The top lid of a floor robot opens by 95° on two hinges hidden under the top. Datum: the hinge axis, sizes in mm.

- Lid (ABS): edge 12.4 behind the axis, underside 2.7 above it. A rib on its underside, 1.5 wide, 1 deep and 26 long, lies 22 behind.
- Fixed front panel: edge 11.6 behind, underside 2.7 above; its outermost corner is 4.1 above. The lid's edge must rise past it. Feet under the panel close the saddles 2.1 above the axis and keep the pins in.
- Frame: round-bottomed saddles, 4.2 wide, from 13.5 to 17.4 either side of the hinge's middle. The opening between them is 27 wide, reaching 17 ahead and 29 behind; a middle part 15 wide reaches 22.3 ahead.
- Below: a roof at 45°, 18.7 from the axis, and an upright wall 9 behind, from 18 below downward. The wall may stop the lid.

A user may push the open lid with 15 N, 237 from the axis. 600,000 a year.

A straight arm would hit the front panel. The hinge is therefore a gooseneck: it leaves the lid, passes under the seam and comes back to the axis from the front. Its inner radius of 12.7 mm clears the panel's corner, at 12.3 mm, by 0.4 mm. Its outer radius of 16.2 mm clears the sloping roof by 2.5 mm.

A nib at radius 20.5 mm meets the upright wall at 95° and ends the swing. The neck's root then lies 13 mm below the axis, so the push gives 15 N × 250 mm / 2 = 1.9 N m per hinge. The neck is 26 mm wide and 3.5 mm thick, and its draft thins it to 3.25 mm at the ends: that is 1,880/48 = 39 MPa. PC-ABS, which yields at about 50 MPa, takes this with more toughness than plain ABS, and still welds to the ABS lid.

The neck meets the nib, the arm to the axis and the strap under the lid in inside corners. At the strap, which then lies 16 mm above the axis, the push still gives 15 N × 221 mm / 2 = 1,660 N mm, and 1,660/48 = 35 MPa. Sharp corners would about double the stress at each spot, past the yield, and a crack could start there. All three are therefore rounded to 1.5 mm, 0.43 of the neck's thickness. By the handbook curve for a stepped bar in bending, that leaves a rise of about a fifth: 39 × 1.2 = 47 MPa at the nib, just under the yield, and 35 × 1.2 = 42 MPa at the strap.

A strap 3 mm thick lies under the lid, with a groove for its rib. Pins of 4 mm turn in the saddles. Every shape runs along the axis, so the injection mould needs no slide.

The part in CadQuery (millimetres):

```python
"""Lid hinge."""

from math import acos, asin, cos, degrees, radians, sin, tan
import cadquery as cq

DEEP = 0.55  # degrees of draft
PANEL_Z = 78
PLATE_TOP = 22.5
LID_AXIS = (-75, 75.3)
LID_OPEN = 95
HINGE_HALF = 13
NECK_R, NIB_R, NIB_HALF = (12.7, 16.2), 20.5, 7
NECK_ROUND = 1.5  # in the neck's inside corners, which would crack if they were sharp
WHEEL_CAN = (32, 19.5)
WHEEL_MOTOR = (-47.5, 50)


def polar(r, angle, about=(0, 0)):
    return about[0] + r * cos(radians(angle)), about[1] + r * sin(radians(angle))


MOTOR_FRONT = WHEEL_MOTOR[0] - WHEEL_CAN[0] / 2 - 2.8
HINGE_KEY = 22  # from the hinge axis


def make_lid_hinge():
    """A gooseneck, which lifts the lid's edge over the front panel. Its nib stops on the upright wall, against the user's push.
    Drawn at its height in the robot: the hinge axis runs along x, through y = -75 and z = 75.3; +y is behind."""
    (y, z), (inner, outer) = LID_AXIS, NECK_R
    thick = outer - inner
    wall_y = MOTOR_FRONT + (z - NIB_R - PLATE_TOP) * tan(radians(DEEP))
    spoke = -degrees(acos((wall_y - thick / 2 - y) / NIB_R)) - LID_OPEN

    # Both planes have their origin on the hinge axis; the second has its x along the arm
    across = cq.Plane(origin=(0, y, z), xDir=(0, 1, 0), normal=(1, 0, 0))
    along = cq.Plane(origin=(0, y, z), xDir=(0, *polar(1, spoke)), normal=(1, 0, 0))

    # The arm, from the hinge axis to the neck
    arm_width, arm_length = thick + 0.4, inner + 1.5
    arm = (
        cq.Workplane(along)
        .center(arm_length / 2, 0)
        .slot2D(arm_length + arm_width, arm_width)
        .extrude(HINGE_HALF, taper=DEEP)
    )
    boss = cq.Workplane(along).circle(4.6 / 2).extrude(HINGE_HALF, taper=DEEP)

    # The neck, rounded at the arm and under the strap
    strap_top = PANEL_Z - z
    strap_bottom = strap_top - 3
    arm_turn = degrees(asin((arm_width / 2 + NECK_ROUND) / (inner - NECK_ROUND)))
    strap_turn = degrees(asin((strap_bottom - NECK_ROUND) / (outer + NECK_ROUND)))

    def neck_section(x):
        """The neck's outline at x, a little too long at both ends."""
        inset = x * tan(radians(DEEP))
        r0, r1, bottom = inner + inset, outer - inset, strap_bottom + inset

        def arm_side(r):
            return polar(arm_width / 2 - inset, spoke + 90, polar(r, spoke))

        return (
            cq.Workplane(across)
            .workplane(offset=x)
            .moveTo(*arm_side(0.6))
            .lineTo(*arm_side((inner - NECK_ROUND) * cos(radians(arm_turn))))
            .tangentArcPoint(polar(r0, spoke + arm_turn), relative=False)
            .threePointArc(polar(r0, (spoke + arm_turn + 10) / 2), polar(r0, 10))
            .lineTo(20, 20 * tan(radians(10)))
            .lineTo(20, bottom)
            .lineTo((outer + NECK_ROUND) * cos(radians(strap_turn)), bottom)
            .tangentArcPoint(polar(r1, strap_turn), relative=False)
            .threePointArc(polar(r1, (strap_turn + spoke - 5) / 2), polar(r1, spoke - 5))
            .lineTo(*polar(0.6 / cos(radians(5)), spoke - 5))
            .close()
            .val()
        )

    # The wedge gives the neck its drafted ends
    wedge = (
        cq.Workplane(across)
        .polyline([(0, 0), polar(40, spoke), polar(40, (spoke + 5) / 2), polar(40, 5)])
        .close()
        .extrude(HINGE_HALF, taper=DEEP)
    )
    neck = cq.Workplane(
        obj=cq.Solid.makeLoft([neck_section(0), neck_section(HINGE_HALF)], True)
    ).intersect(wedge)

    # The strap under the panel, with its key groove, which widens towards the end
    strap_start, strap_end = inner + 0.5, 27
    widening = 2 * HINGE_HALF * tan(radians(DEEP))
    groove = (
        cq.Workplane(across)
        .center(HINGE_KEY, strap_top - 1.1 + 1)
        .rect(1.6, 2)
        .workplane(offset=HINGE_HALF)
        .rect(1.6 + widening, 2 + widening)
        .loft(ruled=True)
    )
    strap = (
        cq.Workplane(across)
        .center((strap_start + strap_end) / 2, (strap_bottom + strap_top) / 2)
        .rect(strap_end - strap_start, strap_top - strap_bottom)
        .extrude(HINGE_HALF, taper=DEEP)
        .cut(groove)
    )

    # The nib; its foot carries the round, and lies just under the neck's surface
    foot_r = outer - 0.02
    nib_turn = degrees(asin((thick / 2 + NECK_ROUND) / (foot_r + NECK_ROUND)))

    def nib_section(x):
        """The nib's outline at x."""
        inset = x * tan(radians(DEEP))
        side, r = thick / 2 - inset, foot_r - inset
        return (
            cq.Workplane(along)
            .workplane(offset=x)
            .moveTo(inner + 1, 0)
            .lineTo(inner + 1, -side)
            .lineTo(NIB_R, -side)
            .threePointArc((NIB_R + side, 0), (NIB_R, side))
            .lineTo((foot_r + NECK_ROUND) * cos(radians(nib_turn)), side)
            .tangentArcPoint(polar(r, nib_turn), relative=False)
            .threePointArc(polar(r, (nib_turn + 20) / 2), polar(r, 20))
            .lineTo(*polar(inner + 1, 20))
            .close()
            .val()
        )

    nib = cq.Workplane(obj=cq.Solid.makeLoft([nib_section(0), nib_section(NIB_HALF)], True))

    pin = cq.Workplane(along).workplane(offset=HINGE_HALF).circle(4 / 2).extrude(4, taper=DEEP)

    # Drafted both ways from the parting line in the middle
    half = neck.union(arm).union(boss).union(strap).union(nib).union(pin)
    return half.union(half.mirror("YZ"))


result = make_lid_hinge()
```
